The cage carries the induced current of a four-pole, 370 W motor that runs at 8% slip, and it is formed inside a finished laminated core, 64.4 mm across and 56 mm long. The core's 18 closed slots twist by 15 degrees from end to end; each has round ends of 2.45 mm radius at 29.2 mm from the axis and 1.3 mm radius at 21.5 mm, joined by straight sides. Beyond the core's faces there is room out to the winding's 66.5 mm bore, inward to a 24 mm shaft, and for 25 mm at the front and 22 mm at the rear; we need 10,000 a year, and our foundry casts aluminium only as casting alloys.

At 8% slip the cage turns 370 / 0.92 x 0.08 = 32 W into heat, so its resistance sets the motor's speed. Pure aluminium is ruled out. A356 can be cast here but conducts only 39% as well as copper, so the section has to be generous.

The bars fill the slots, at about 41 mm² each. With 18 bars and four poles, an end ring carries 1 / (2 sin 20°) = 1.46 times a bar's current. Each ring is 14 mm long and reaches from 17 to 31.8 mm radius. That gives about 195 mm², nearly five bars' worth, so the rings add little resistance.

The core is laid in a gravity die, and the metal joins rings and bars in one pour. The twisted bars never have to leave a mould. Only the rings do, so they taper outside and in the bore. Their outside stays 0.4 mm within the core's surface, so the core alone sets the air gap.

The part in build123d (millimetres):

```python
"""Rotor cage."""

from build123d import *

CORE_L = 56
SLOTS = 24
BARS, BAR_TOP, BAR_FOOT = 18, (29.2, 2.45), (21.5, 1.3)  # place and radius of a bar's round ends: the teeth between carry 1.8 T
SKEW, END_RING = 360 / SLOTS, (17, 14)  # by one stator slot; inner radius, length
CAGE_R = 31.8


def turned(profile, radius=0):
    """A body of revolution about z from corners (r, z) or (r, z, fillet); radius rounds all of them."""
    with BuildPart() as body:
        with BuildSketch(Plane.XZ) as section:
            Polygon(*[p[:2] for p in profile], align=None)
            for r, z, size, *_ in [(*p, radius) for p in profile]:
                if r and size:
                    fillet(section.vertices().sort_by_distance((r, z))[0], size)
        revolve(axis=Axis.Z)
    return body.part


def bars():
    with BuildSketch() as bar:
        for x, r in (BAR_TOP, BAR_FOOT):
            with Locations((x, 0)):
                Circle(r)
        Polygon(BAR_TOP, BAR_FOOT, *[(x, -r) for x, r in (BAR_FOOT, BAR_TOP)], align=None)
    skewed = Solid.extrude_linear_with_rotation(bar.face(), (0, 0, 0), (0, 0, CORE_L), SKEW)
    return [place * skewed for place in PolarLocations(0, BARS).local_locations]


def end_rings():
    inner, length = END_RING
    with BuildPart() as ends:
        for z, high in ((0, -length), (CORE_L, length)):
            add(turned([(inner, z), (CAGE_R, z), (CAGE_R - 0.7, z + high), (inner + 1, z + high)]))
    return ends.part


with BuildPart() as cage:
    add([end_rings(), *bars()])

result = cage.part
```
